When a pilot pulls or pushes a motor plug, its socket must stay put. This part holds the two front sockets of a racing drone, back to back across the deck. Datum: midway between them, on the deck, y across, z up.

Two guard plates stand with inner faces at y = ±14.5. Each socket passes through a notch in its plate, 12.2 wide and 6.3 high, which stops it rising. Just inside the plate the socket, 11.6 wide and 6 high, narrows by 1 mm all round for a length of 2 mm. Then comes a full-size collar 1 mm long, with wires behind it.

Two round nuts, 5.6 mm across and 1.5 mm high, stand on the deck at y = ±4.6 and may serve as locators. Sockets drop in from above. Take 30 N of hand force either way. 300 a year.

The socket's narrow waist is the obvious place to grip, so each end of the cradle is a fork that the waist drops into. The slot is 10 mm wide for a 9.6 mm waist, opens to 11 mm at the top, and the fork is 1.8 mm thick. A recess behind it takes the collar.

I print it flat in PETG, forks up, without support. The base is 16.4 by 28.8 mm, 1.6 mm thick at the sides and 0.8 mm along the middle. Two 6 mm holes drop over the nuts and locate it, so it needs no screws.

A pull presses the fork against the guard plate, 0.1 mm away. A push bends the posts inward. Each side takes 15 N about 3 mm up, and the weakest section is the strip of base beside the recess, 2.2 by 1.6 mm: 15 x 2.2 / 0.94 mm³ = 35 MPa along the layers. That leaves little in hand, so it is to be tested.

CAD program (build123d, mm):

```python
"""Front cradle. Drops over two root nuts. A fork at each end takes the waist of a motor socket, and the side plate's notch keeps the socket down"""

from build123d import *

ROOT_BOLTS = [(29, 4.6), (45, 4.6)]
CAGE_IN = 14.5
PLUG_X = 45
PLUG_W = 11.6
WAIST_L = 2
WAIST_DEEP = 1
COLLAR_L = 1
PRINT_FIT, LEAD_IN = 0.2, 0.5
PRINT_HALF = CAGE_IN - 0.1
CRADLE_L, CRADLE_T, CRADLE_POST = 16.4, 1.6, (3, 5)  # the cradles of the motor sockets
NUT_D = 5.6
STANDING = (Align.CENTER, Align.CENTER, Align.MIN)


def pair(x, y):
    return [(x, -y), (x, y)]


def round_corners(face, corners):
    for x, y, radius in corners:
        if radius:
            face = face.fillet_2d(radius, [face.vertices().sort_by_distance((x, y, 0))[0]])
    return face


def rounded(corners):
    """A face through corners (x, y, radius)."""
    face = Face(Wire.make_polygon([(x, y, 0) for x, y, _ in corners]))
    return round_corners(face if face.normal_at().Z > 0 else Face(Wire.make_polygon([(x, y, 0) for x, y, _ in corners[::-1]])), corners)


(post, high), grow = CRADLE_POST, 2 * PRINT_FIT
with BuildPart() as cradle:
    Box(CRADLE_L, 2 * PRINT_HALF, CRADLE_T, align=STANDING)
    with Locations(*pair(0, PRINT_HALF - post / 2)):
        Box(CRADLE_L, post, high, align=STANDING)
    for turn in (0, 180):
        with Locations(Location((0, 0, 0), (0, 0, turn)) * Location((0, CAGE_IN - WAIST_L + 0.1, 0))):
            Box(PLUG_W + grow, COLLAR_L + grow, high, align=(Align.CENTER, Align.MAX, Align.MIN), mode=Mode.SUBTRACT)
    waist, floor = PLUG_W / 2 - WAIST_DEEP + PRINT_FIT, WAIST_DEEP - PRINT_FIT
    fork = [(waist, floor, 1), (waist, high - 2 * LEAD_IN, 0), (waist + LEAD_IN, high, 0)]
    with BuildSketch(Plane.XZ):
        add(rounded(fork + [(-x, h, r) for x, h, r in fork[::-1]]))
    extrude(amount=CAGE_IN, both=True, mode=Mode.SUBTRACT)
    with Locations(Plane.XY.rotated((180, 0, 0))):
        with Locations(*pair(ROOT_BOLTS[1][0] - PLUG_X, ROOT_BOLTS[1][1])):
            CounterSinkHole(NUT_D / 2 + PRINT_FIT, NUT_D / 2 + 2 * PRINT_FIT, counter_sink_angle=90)

result = cradle.part
```
